The horn is the lever that turns a servo's shaft movement into a pull on a truck's steering link.
- Shaft: standard 25-tooth spline, 5.9 mm over the teeth and 5.3 at the root, 3.5 long, with 0.6° of draft. The case's boss ends 3.9 below the spline's tip.
- Held by a 2.9 × 9.5 screw down the shaft's axis; head 5.5 across and 2.4 high. The shaft's pilot hole is 10.1 deep.
- Link: M3 ball stud, 19 mm from the axis.
- Load: 28 N across the arm, 0.54 N m at the spline.
- No play on the spline; owners fit and remove it by hand.
- No more than 6 mm above the spline's tip, screw included.
- Outdoors, wet and gritty.
- 50,000 a year.

Play at the spline would show as loose steering, so the socket is 0.02 mm smaller than the spline and has the same 0.6° draft. It pushes on and tightens. At 3.3 deep it meets the spline's tip first, which leaves 0.6 over the case's boss.

PA6-GF30 is stiff, and moulding forms the fine teeth directly. The hub is 12 across and 7.3 high. Between socket and screw recess stands a 1.8 mm web for the head to clamp, and the screw still reaches 7.7 into the shaft. The head ends 4.2 above the spline's tip.

The arm is 3.8 thick and tapers to 8.7 across at the link. At the hub's edge, where it is about 11 wide, it sees 28 × 13 = 364 N mm, or 364 / (3.8 × 11² / 6) = 5 MPa. A rib and a skirt tie it to the hub.

The link hole is 2.7 mm, so the M3 stud bites into the plastic.

CAD program (CadQuery, mm):

```python
"""Horn, drawn upside down: z = 0 is its outer face, 4 mm above the spline's tip once fitted, and +z points to the case."""

import cadquery as cq
from math import asin, cos, pi, radians, sin, tan

DRAFT, FINE_DRAFT = 1, 0.6
LEAD_IN = 0.3
EDGE_BREAK = 0.1
ROOT_R = 0.4
SPLINE_TEETH = 25
SPLINE_D = 5.9
SPLINE_ROOT = 5.3
HORN_HUB_D, HORN_HUB_H, HORN_ARM_T = 12, 7.3, 3.8
HORN_REACH, HORN_TIP_D, HORN_HOLE = 19, 8.7, 2.7  # the hole takes an M3 ball stud
HORN_EYE_D, HORN_EYE_TOP_D, HORN_EYE_H, HORN_EDGE = 5, 4, 0.2, 0.3
HORN_RIB_W, HORN_RIB_END, HORN_RIB_H, HORN_SKIRT = 1.8, 14.4, 6.8, 1.4
HORN_SOCKET_DEPTH, HORN_SOCKET_GRIP = 3.3, 0.02  # a push fit on the 25T standard servo spline
HORN_SCREW_HOLE, HORN_RECESS_D, HORN_RECESS_DEPTH = 3.1, 6.4, 2.2


def revolved(*corners):
    """A round body about z from the (radius, z) corners of its section."""
    return cq.Workplane("XZ").polyline(corners).close().revolve(360, (0, 0), (0, 1))


def drafted(corners, height, angle):
    """A level anticlockwise polygon extruded up or down, its sides leaning in by the angle."""
    inset = abs(height) * tan(radians(angle))
    up = cq.Vector(0, 0, 1)
    far = []
    for a, b, c in zip(corners[-1:] + corners[:-1], corners, corners[1:] + corners[:1]):
        n1, n2 = up.cross((b - a).normalized()), up.cross((c - b).normalized())
        far.append(b + (n1 + n2) * (inset / (1 + n1.dot(n2))) + up * height)
    wires = [cq.Wire.makePolygon(points, close=True) for points in (far, corners)]
    return cq.Solid.makeLoft(wires, True)


def bore(d, depth, lead_in=LEAD_IN, taper=0, round_floor=False):
    """A hole from z = 0 downward with a chamfered mouth."""
    r = d / 2
    body = revolved((0, 0), (0, -depth), (r - depth * tan(radians(taper)), -depth), (r, -lead_in), (r + lead_in, 0))
    return body.faces("<Z").edges().fillet(ROOT_R) if round_floor else body


def polar(r, angle):
    return r * cos(angle), r * sin(angle)


def serration(z, grip=0):
    """The corners of the 25-tooth spline at height z, less a grip on its diameters."""
    pitch, land = 2 * pi / SPLINE_TEETH, 0.13
    tip, root = (SPLINE_D - grip) / 2, (SPLINE_ROOT - grip) / 2
    steps = ((tip, -land), (tip, land), (root, 0.5 - land), (root, 0.5 + land))
    return [cq.Vector(*polar(r, (k + share) * pitch), z) for k in range(SPLINE_TEETH) for r, share in steps]


hub_r, tip_r = HORN_HUB_D / 2, HORN_TIP_D / 2
flank = pi / 2 - asin((hub_r - tip_r) / HORN_REACH)
(hub_x, hub_y), (tip_x, tip_y) = polar(hub_r, flank), polar(tip_r, flank)


def arm(height):
    """The horn's outline, extruded up with draft."""
    return (
        cq.Workplane("XY")
        .moveTo(hub_x, hub_y)
        .threePointArc((-hub_r, 0), (hub_x, -hub_y))
        .lineTo(HORN_REACH + tip_x, -tip_y)
        .threePointArc((HORN_REACH + tip_r, 0), (HORN_REACH + tip_x, tip_y))
        .close()
        .extrude(height, taper=FINE_DRAFT)
    )


lean = tan(radians(FINE_DRAFT))

# tapered arm
horn = arm(HORN_ARM_T).faces(">Z").edges().fillet(HORN_EDGE)

# hub, with a skirt where the arm leaves it
skirt_top = HORN_ARM_T + HORN_SKIRT
skirt_r = hub_r - skirt_top * lean
hub = (
    arm(skirt_top)
    .intersect(revolved((0, 0), (hub_r + HORN_SKIRT, 0), (hub_r + HORN_SKIRT, HORN_ARM_T), (skirt_r, skirt_top), (0, skirt_top + HORN_SKIRT)))
    .union(cq.Solid.makeCone(hub_r, hub_r - HORN_HUB_H * lean, HORN_HUB_H))
    .faces(">Z").edges().fillet(HORN_EDGE)
)

# rib
root_x, root_z = hub_r - 2 * HORN_EDGE, HORN_ARM_T / 2
rib = (
    cq.Workplane("XZ")
    .polyline([(root_x, root_z), (HORN_RIB_END, root_z), (HORN_RIB_END, HORN_ARM_T + EDGE_BREAK), (root_x, HORN_RIB_H)])
    .close()
    .extrude(HORN_RIB_W / 2, both=True)
    .faces(">Z").edges("not |Y").fillet(HORN_EDGE)
)
horn = horn.union(hub).union(rib)

# eye for the ball stud
eye = cq.Solid.makeCone(HORN_EYE_D / 2, HORN_EYE_TOP_D / 2, HORN_EYE_H, cq.Vector(HORN_REACH, 0, HORN_ARM_T))
eye_top = HORN_ARM_T + HORN_EYE_H
horn = horn.union(eye).cut(bore(HORN_HOLE, eye_top, taper=FINE_DRAFT).translate((HORN_REACH, 0, eye_top)))

# splined socket with the spline's own draft, screw hole and head recess
horn = (
    horn.cut(drafted(serration(HORN_HUB_H, HORN_SOCKET_GRIP), -HORN_SOCKET_DEPTH, FINE_DRAFT))
    .cut(bore(SPLINE_ROOT - 2 * EDGE_BREAK, HORN_SOCKET_DEPTH / 2, LEAD_IN + EDGE_BREAK).translate((0, 0, HORN_HUB_H)))
    .cut(bore(HORN_RECESS_D, HORN_RECESS_DEPTH, taper=DRAFT, round_floor=True).rotate((0, 0, 0), (1, 0, 0), 180))
    .cut(cq.Workplane("XY").circle(HORN_SCREW_HOLE / 2).extrude(HORN_HUB_H))
)

result = horn
```
